On the carriage of a linear stage that must return to within 5 µm, a 30 g magnetic read head has to be held 0.4 mm above its scale, under a plate and beside a rail. From the carriage's middle, its centreline and the plate's underside, two M3 screws come down through the plate at −13.5 and −2.5 along, 40.5 across, and reach 5.5 below it; the head bears on an upright face 55.5 across, with M3 screws at −13.5 and −2.5, 6 down, that reach 5.5 into it. The room runs from a guide block at −19.3 to the head's cable at 8, from 30 to 55.5 across, and down to the rail at 13; a crash puts 0.03 × 7,700 / 32 = 7 N on the head, and 600 a year are needed, for clean air at 5 to 40 °C.

Any flexing here would show up as a position error, so the part is a solid block rather than bent sheet. It is 6061-T6, a 20 mm length sawn from 20 × 10 flat bar and tapped. Plate and head seat on the bar's own faces, which saves milling.

The 10 mm height leaves 3 above the rail. Lengthwise it lies from −18 to 2, 1.3 from the guide block and 6 from the cable.

Both pairs of M3 threads are 11 mm apart and stand at the same places along the travel, so they must not meet inside. The side holes have 7 of thread and end 8.5 deep. The upright holes, tapped right through, therefore sit 5 mm off the block's middle, away from the head, which leaves 5 mm of metal between them. In the middle they would just touch.

The model, in CadQuery:

```python
"""Encoder hanger.

The origin is the middle of the block's underside: -8 along, 45.5 across and 10 below the plate.
X runs along the travel, Y toward the head and Z up.
"""

import cadquery as cq

PITCH = {2: 0.4, 3: 0.5, 4: 0.7, 5: 0.8, 6: 1}

HANGER_L = 20
HANGER_W = 20
HANGER_H = 10
HANGER_XS = [-11 / 2, 11 / 2]
HANGER_TAP = 3
HANGER_TAP_DEPTH = 7
HANGER_PILOT = HANGER_TAP - PITCH[HANGER_TAP]
HANGER_PILOT_DEPTH = HANGER_TAP_DEPTH + 3 * PITCH[HANGER_TAP]

hanger = cq.Workplane("XY").box(HANGER_L, HANGER_W, HANGER_H, centered=(True, True, False))

# Tapped holes through from the top
hanger = (
    hanger.faces(">Z")
    .workplane(origin=(0, -5, HANGER_H))
    .pushPoints([(x, 0) for x in HANGER_XS])
    .hole(HANGER_TAP)
)

# Blind tapped holes in the back, with the pilot running on past the thread
hanger = (
    hanger.faces(">Y")
    .workplane(origin=(0, HANGER_W / 2, 4))
    .pushPoints([(x, 0) for x in HANGER_XS])
    .cboreHole(HANGER_PILOT, HANGER_TAP, HANGER_TAP_DEPTH, HANGER_PILOT_DEPTH)
)

result = hanger
```
